- Stiff, flat rim for an electrical cabinet's opening. A second one goes on the door, and a seal is squeezed between them.
- Datum: the cabinet's outer edges, 820 mm wide and 976 mm high. The walls are 2 mm sheet.
- Seal: a soft hollow strip 10 mm wide, laid along the outer edge. The two rims are 4 mm apart with the door shut.
- Latch: a tongue swings behind the cabinet's rim and reaches to 8 mm from the outer edge.
- A mounting plate of 700 x 860 mm with its switchgear must pass through the opening. It sits midway across the width, its lower edge 80 mm above the cabinet's.
- Grinding dust outside.
- 120 a year.

Dust gets in where a seal face has steps, so the rim is one closed ring with no corner joints. It is laser cut from 2 mm DC01, the same thickness as the walls it is welded to, and powder coated with them.

The outside follows the cabinet, 820 x 976 mm. The band is 20 mm wide: the outer 10 mm carries the seal, and the rest stiffens the edge. The latch's tongue overlaps the band by 12 mm, enough to pull the door in.

That leaves an opening of 780 x 936 mm. The mounting plate goes straight in to its place with 40 mm at each side, 60 mm below and 16 mm above. The inner corners have 3 mm radii.

The ring is symmetrical and has no holes, so the same piece serves cabinet and door.

The part in CadQuery (millimetres):

```python
"""Cabinet frame. One on the cabinet and one on its door; the gasket lies between them. The origin is the middle of the ring, on one face; y runs across its width and z up."""

import cadquery as cq

HOUSING_FRONT, HOUSING_REAR, HOUSING_TOP = -220, 600, 1186
HOUSING_DEPTH = HOUSING_REAR - HOUSING_FRONT
SHEET_T = 2
CABINET_FOOT = 210
CABINET_H = HOUSING_TOP - CABINET_FOOT
CABINET_LIP = 20

opening = (
    cq.Workplane("YZ")
    .rect(HOUSING_DEPTH - 2 * CABINET_LIP, CABINET_H - 2 * CABINET_LIP)
    .extrude(SHEET_T)
    .edges("|X")
    .fillet(3)
)

result = (
    cq.Workplane("YZ")
    .rect(HOUSING_DEPTH, CABINET_H)
    .extrude(SHEET_T)
    .cut(opening)
)
```
